A motor's four phase leads, 0.9 mm each over their polyimide insulation, need an anchor on the side of a steel housing inside a vacuum chamber. Two of these parts, face to face, grip them. The user lays the leads in after the stage is installed and tightens a single M3 screw, which passes through both parts into the housing's vertical flank.

The screw's hole is 7.7 mm above a steel plate that stands out below. The leads run level, above the screw. They must be gripped firmly without a sharp metal edge on the insulation, and the material must bear a 150 °C bake in ultra-high vacuum. 120 a year, two per stage.

Plastic spares the insulation, and PPS-GF40 bears the bake. At this number each jaw is milled, 14 x 17 x 4 mm, with its lower edge 0.5 mm above the plate.

With one screw, flat jaws would meet each other once they had squeezed the leads by 0.2 mm, and could not follow them as they settle. So only a 3 mm heel along the lower edge has the full thickness; the rest of the gripping face lies 0.3 mm back. Two jaws touch at their heels and keep a 0.6 mm gap elsewhere, which the screw can close.

The groove lies 6 mm above the screw, 2.5 wide and 0.8 deep. Two grooves make an opening 1.6 mm high. Four leads laid two by two are 1.8 mm high, so they are squeezed even before the jaws bend. From the heel's upper edge, where the jaws pivot, the screw is 4.2 mm away and the groove 10.2 mm, so the leads get roughly 40% of the screw's force.

The model, in CadQuery:

```python
"""Clamp jaw. Two meet on their heels only, so the screw closes the groove on the leads that are laid in it in the chamber.
Drawn lying on its back: the origin is on the screw's axis, y points up and z toward the other jaw. The top of the plate below is at y = -7.7."""

import cadquery as cq

CLEARANCE = {2.5: 2.9, 3: 3.4, 4: 4.5}
LIFT_DRIVE_Z = 0.5
CLAMP_Z = 7.7
JAW_L, JAW_H, JAW_T, JAW_GAP, JAW_HEEL = 14, 17, 4, 0.3, 3
JAW_GROOVE, JAW_GROOVE_DEEP, JAW_GROOVE_Z = 2.5, 0.8, 6

JAW_LOW = LIFT_DRIVE_Z - CLAMP_Z

jaw = (
    cq.Workplane("XY", origin=(0, JAW_LOW, 0))
    .box(JAW_L, JAW_H, JAW_T, centered=(True, False, False))
    .faces(">Z").workplane(origin=(0, 0, 0))
    # groove
    .pushPoints([(0, JAW_GROOVE_Z)])
    .rect(JAW_L, JAW_GROOVE)
    .cutBlind(-JAW_GROOVE_DEEP)
    # gap above the heel
    .pushPoints([(0, JAW_LOW + (JAW_HEEL + JAW_H) / 2)])
    .rect(JAW_L, JAW_H - JAW_HEEL)
    .cutBlind(-JAW_GAP)
    # clamp screw
    .pushPoints([(0, 0)])
    .hole(CLEARANCE[3])
)

result = jaw
```
